- It joins a gearmotor to the yoke of a pallet lift, in line with the ball screw, and encloses the coupling between them.
- Datum: the yoke's face and the screw's axis.
- Yoke: a 52 H7 bore, 50 mm deep, with three bearings that fill its inner 45 mm. Their outer rings must be held in. Four M6 threads at 48 mm across and 22 mm up or down from the axis.
- The screw ends 35 mm outside the face. The gear head's shaft is 36 mm long. The coupling, 40 mm in diameter, needs 16 mm between the shaft ends.
- Gear head: 80 mm in diameter, pilot 60 x 3 mm, four M6 threads on a 70 mm circle, 15 mm deep.
- Room: 140 mm in diameter about the axis.
- Load: 34 N m of torque and a gearmotor of 5.5 kg.
- 80 a year.

Both ends must be true to one axis, which suits turning. At 80 a year it is turned from 6061 bar from both ends, then drilled on the mill.

The length follows from the shafts: 35 + 16 + 36 = 87 mm. A 44 mm bore leaves 2 mm round the coupling.

At the yoke, a spigot of 51.97 mm centres the housing and holds the bearings' outer rings. At their nominal width the bearings leave 5 mm of the bore, but a spigot of just 5 mm does not surely hold them: each bearing may be 0.12 mm narrower, which leaves the three up to 0.36 mm of play. The spigot is therefore turned 6 mm long and faced at assembly, before the gearmotor goes on, to the depth measured down to the bearings plus 0.03 mm, so that the yoke screws clamp the rings. With 0.3 mm of tolerance on the bore's depth, that is 5 + 0.36 + 0.3 + 0.03 = 5.69 mm at most. The spigot's chamfer is 1.5 mm, so that some of it is left after facing. At the other end a 60 mm recess takes the gear head's pilot.

The body is 88 mm in diameter, with a 122 x 12 mm flange for the four yoke screws, whose heads stay clear of the body.

The gear head's screws run the length of the wall. Their heads sit in counterbores 19 mm deep, opening at the yoke's end, so an M6 x 80 reaches 12 mm into the gear head. The housing therefore goes on the gearmotor first, then on the yoke.

The part in CadQuery (millimetres):

```python
"""Bell housing."""

import math
import cadquery as cq

SIDES = (1, -1)
CLEAR = {3: 3.4, 4: 4.5, 5: 5.5, 6: 6.6, 8: 9}
LEAD_IN = 0.5
RUN = 0.03
THRUST_BEARING = (25, 52, 15)
THRUST_COUNT = 3
THRUST_DEPTH = 50
BELL_D, BELL_L, BELL_BORE, BELL_FLANGE_D, BELL_FLANGE, BELL_SINK, PILOT_D, PILOT_H = 88, 87, 44, 122, 12, 19, 60, 3
THRUST_L = THRUST_COUNT * THRUST_BEARING[2]
SPIGOT_STOCK = 1  # faced off at assembly, to the depth measured down to the bearings plus 0.03
BELL_SPIGOT = THRUST_DEPTH - THRUST_L + SPIGOT_STOCK
BELL_HOLES, SINK_D = [(s * 48, t * 22) for s in SIDES for t in SIDES], 11
GEAR_PCD = 70
GEAR_HOLES = [(GEAR_PCD / 2 * math.cos(math.radians(a)), GEAR_PCD / 2 * math.sin(math.radians(a))) for a in range(45, 360, 90)]

BELL_SPIGOT_D = THRUST_BEARING[1] - RUN

bell = (
    cq.Workplane("XY").circle(BELL_D / 2).extrude(-BELL_L)
    .union(cq.Workplane("XY").circle(BELL_FLANGE_D / 2).extrude(-BELL_FLANGE))
    .union(cq.Workplane("XY").circle(BELL_SPIGOT_D / 2).extrude(BELL_SPIGOT))
    .faces(">Z").edges().chamfer(LEAD_IN + SPIGOT_STOCK)  # some is left after facing
)
bell = (
    bell.faces("<Z").workplane()
    .cboreHole(BELL_BORE, PILOT_D, PILOT_H + 1)  # H7, for the gearbox's pilot
    .faces("<Z").edges(cq.selectors.RadiusNthSelector(0)).chamfer(LEAD_IN)
)
bell = (
    bell.copyWorkplane(cq.Workplane("XY"))
    .pushPoints(GEAR_HOLES).cboreHole(CLEAR[6], SINK_D, BELL_SINK)
    .pushPoints(BELL_HOLES).hole(CLEAR[6], BELL_FLANGE)
)

result = bell
```
